This piece gathers 91 PFA tubes, 3.2 ± 0.05 mm with 0.3 mm walls, from a chemical bath, seals them by fusion, and hangs the heat exchanger in a 56 mm hole in a lid up to 10 mm thick; 2,000 are needed a year. Heights are from the lid's underside: a PFA connector body, 50 mm outside and 42.2 mm inside, is butt-welded on at 34 mm, and a nut bears on the lid with a face from 56 to 63.4 mm across, its M55 × 2 internal thread starting 4 mm above that face and running 25 mm. Water at 0.5 MPa and 60 °C fills the space above the tube ends, and acid wets the underside.

Fusing needs the same resin as the tubes, so this is PFA. The tube sheet is 28 mm of solid, which would void in a mould. The piece is therefore turned from bar, then drilled.

Five rings of holes at 3.8 mm pitch span 41.3 mm and fit inside the 42.2 mm chamber. The holes are 3.3 mm, with a 3.6 mm countersink on the bath side to guide each tube in. Only the inner few millimetres get fused. The remaining depth supports the tube against sway.

A 64 mm shoulder overlaps the lid hole by 4 mm all round, and a 55.5 mm register centres it. The M55 × 2 thread runs from 7 to 27 mm above the shoulder, so 13 mm is engaged with the thickest lid. The stub's 3.9 mm wall sees 0.5 × 42.2 / (2 × 3.9) = 2.7 MPa.

The part in build123d (millimetres):

```python
"""Header sleeve, nose down: every _Z is a height above the nose, and the lid's underside lies at SHOULDER_Z."""

from collections import namedtuple
from math import radians, sin
from build123d import *

ROWS = "ABCDEF"
RINGS = len(ROWS) - 1
ALL_TUBES = [(row, place) for row in range(RINGS + 1) for place in range(1, 2 * RINGS + 2 - row)]
PORT_SPACING = 300
Station = namedtuple("Station", "x y heading turn pitch rise")
PACKED = 3.8  # leaves a web between the header's drilled holes
HEADER = Station(0, PORT_SPACING / 2, 0, 0, PACKED, PACKED * sin(radians(60)))
PANEL_HOLE = 56
BARREL_D = PANEL_HOLE + 8
NOSE_D, NOSE_Z, SHOULDER_Z, BARREL_ROUND = 46, 18, 20, 6
REGISTER_D, REGISTER_Z = PANEL_HOLE - 0.5, 23  # centres in the panel hole
PANEL_THREAD = 55
THREAD_Z = 27
THREAD_END_Z = 47
UNDERCUT_D = 52.4
FACE_Z, HEADER_HOLE, LEAD_IN_D, LEAD_IN_ANGLE = 28, 3.3, 3.6, 60  # the tube sheet, from nose to face
STUB_D, WELD_Z = 50, 54  # the butt weld to the body, far from the tube sheet, drawn before its upset of 1 mm
WALL = 3.9
CHAMBER_D = STUB_D - 2 * WALL
SEAM = 0.3


def hole(station, row, place):
    """A tube's place across the sleeve: x and y from its axis."""
    return (place - 1 - RINGS + row / 2) * station.pitch, row * station.rise


def hole_field(station, tubes=ALL_TUBES):
    upper = [hole(station, *tube) for tube in tubes]
    return upper + [(out, -up) for out, up in upper if up]


def corner_at(sketch, r, z):
    return sketch.vertices().sort_by_distance((r, z, 0))[0]


panel, stub = PANEL_THREAD / 2, STUB_D / 2
with BuildPart() as header:
    with BuildSketch(Plane.XZ) as section:
        Polygon((0, 0), (NOSE_D / 2, 0), (BARREL_D / 2, NOSE_Z), (BARREL_D / 2, SHOULDER_Z),
                (REGISTER_D / 2, SHOULDER_Z), (REGISTER_D / 2, REGISTER_Z), (UNDERCUT_D / 2, REGISTER_Z),
                (UNDERCUT_D / 2, THREAD_Z), (panel, THREAD_Z), (panel, THREAD_END_Z),
                (stub, THREAD_END_Z + panel - stub), (stub, WELD_Z), (CHAMBER_D / 2, WELD_Z),
                (CHAMBER_D / 2, FACE_Z), (0, FACE_Z), align=None)
        fillet(corner_at(section, BARREL_D / 2, NOSE_Z), BARREL_ROUND)
        for corner in (BARREL_D / 2, SHOULDER_Z), (REGISTER_D / 2, REGISTER_Z):
            chamfer(corner_at(section, *corner), SEAM)
    revolve(axis=Axis.Z)
    with Locations(Rot(X=180)), Locations(hole_field(HEADER)):
        CounterSinkHole(HEADER_HOLE / 2, LEAD_IN_D / 2, FACE_Z, LEAD_IN_ANGLE)

result = header.part
```
